- Closes the inner side of a chain guard, between the chain and the conveyor.
- Datum: the pulley shaft's axis; x horizontal, z up. The reducer's shaft is at (-502, -237).
- The pulley shaft is 25.4 mm in diameter, the reducer's 22.2 mm. Both pass through. The reducer's bearing housing, 56 mm in diameter round its shaft, ends 2 mm behind this part.
- The reducer slides 12 mm each way along x to tension the chain.
- Fixings behind: an M6 thread in the conveyor at (-72, 0), and two in the reducer, 52 mm above and below its shaft, which move with it. Spacers 34 mm long and 14 mm in diameter stand between them and this part.
- In front: a cover with this part's outline, on two M6 posts along the line between the shafts, 111 and 444 mm from the datum.
- The chain reaches 55 mm from the pulley's axis and 40 mm from the reducer's.
- It carries only the cover's weight and an occasional knock.
- 60 are made a year.

Flat sheet is enough here, since the part keeps hands out and carries a light cover. I use 1.9 mm steel, laser-cut in one go and powder-coated.

The outline is a taut loop round both shafts with a radius of 63.5 mm. That clears the chain at the pulley by 8 mm. At the reducer it still leaves metal round the outer fixings at both ends of their slide.

The fixed shaft gets a round 32 mm hole. The reducer moves, so its shaft gets a slot 28 mm wide, and its two screws get slots 6.6 mm wide. All three have 24 mm between end centres, the whole tensioning range. This part can stay on while the chain is set; only the cover comes off.

By itself, this part doesn't make the shaft's slot safe over the whole slide. The reducer's bearing housing covers it from behind at mid-slide, but at either end a gap up to 10 mm wide and 28 mm high stays open. A fingertip fits in, and chain and sprocket run within 20 mm of it. So I ask the guard's designer for one more piece: a 1.5 mm steel plate on this part's front, under the heads of the reducer's two screws and in place of their washers. Its outline is a taut loop round a disc 84 mm across and a 7 mm radius at each screw, with a 26 mm hole for the shaft and 6.6 mm holes for the screws. It moves with the reducer. The slot reaches at most 38 mm from the shaft and the plate at least 42 mm, so the slot stays covered. The sprocket's hub begins nearly 4 mm in front of this part, and clears the plate by 2 mm. The chain mustn't run without this plate.

The posts' holes lie on the line between the shafts, so both posts stand inside the chain loop.

CAD program (build123d, mm):

```python
"""Guard back, drawn flat: y is the brief's z, and z points to the conveyor."""

from math import asin, atan2, cos, hypot, pi, sin
from build123d import *

GAUGE_16 = 1.52
GAUGE_14 = 1.9
CONVEYOR_L = 1778
BELT_TOP = 724
BELT_T = 6
PULLEY_D = 101.6
PULLEY_R = PULLEY_D / 2
PULLEY_X, AXIS_Z = CONVEYOR_L / 2 - BELT_T - PULLEY_R, BELT_TOP - BELT_T - PULLEY_R
REDUCER_X = 330
REDUCER_Z = 430
TENSION = 24
CHAIN_SPAN = (REDUCER_X - PULLEY_X, REDUCER_Z - AXIS_Z)
GUARD_R = 62
STANDOFF_AT = 72
BOSS_BOLT = 52
GUARD_POSTS = [(CHAIN_SPAN[0] * k, CHAIN_SPAN[1] * k) for k in (0.2, 0.8)]
GUARD_STANDOFFS = [(-STANDOFF_AT, 0), (CHAIN_SPAN[0], CHAIN_SPAN[1] - BOSS_BOLT), (CHAIN_SPAN[0], CHAIN_SPAN[1] + BOSS_BOLT)]
CLEAR = {3: 3.4, 4: 4.5, 5: 5.5, 6: 6.6, 8: 9, 10: 11}
DOWN = (0, 0, -1)
HANGING = (Align.CENTER, Align.CENTER, Align.MAX)


def facing(way, points):
    """Places at the points, with z pointing out of the face."""
    return [Plane(tuple(p), z_dir=way).location for p in points]


def bottom(points, z=0, at=(0, 0)):
    return facing(DOWN, [(at[0] + x, at[1] + y, z) for x, y in points])


def bore(d, depth, places):
    with Locations(*places):
        Cylinder(d / 2, depth, align=HANGING, mode=Mode.SUBTRACT)


def wrap(circles, plane=Plane.XY):
    """The area inside a taut band that runs anticlockwise round circles (x, y, r); one with a negative r presses from outside."""
    pairs = list(zip(circles, circles[1:] + circles[:1]))
    headings = [atan2(b[1] - a[1], b[0] - a[0]) - asin((b[2] - a[2]) / hypot(b[0] - a[0], b[1] - a[1])) for a, b in pairs]
    touch = lambda c, h: (c[0] + c[2] * sin(h), c[1] - c[2] * cos(h))
    with BuildSketch(plane) as sketch:
        with BuildLine():
            for (a, b), come, go in zip(pairs, headings, headings[1:] + headings[:1]):
                sweep_angle = (go - come) % (2 * pi) - (2 * pi if b[2] < 0 else 0)
                Line(touch(a, come), touch(b, come))
                ThreePointArc(touch(b, come), touch(b, come + sweep_angle / 2), touch(b, go))
        make_face()
    return sketch.sketch


def guard_outline(r):
    return wrap([(0, 0, r), (*CHAIN_SPAN, r)])


with BuildPart() as part:
    extrude(guard_outline(GUARD_R + GAUGE_16), GAUGE_14)
    bore(32, GAUGE_14, bottom([(0, 0)]))
    bore(CLEAR[6], GAUGE_14, bottom(GUARD_POSTS + GUARD_STANDOFFS[:1]))
    with BuildSketch():  # the reducer slides to tension the chain; a plate that moves with it covers the shaft's slot
        with Locations(CHAIN_SPAN):
            SlotCenterToCenter(TENSION, 28)
        with Locations(*GUARD_STANDOFFS[1:]):
            SlotCenterToCenter(TENSION, CLEAR[6])
    extrude(amount=GAUGE_14, mode=Mode.SUBTRACT)

result = part.part
```
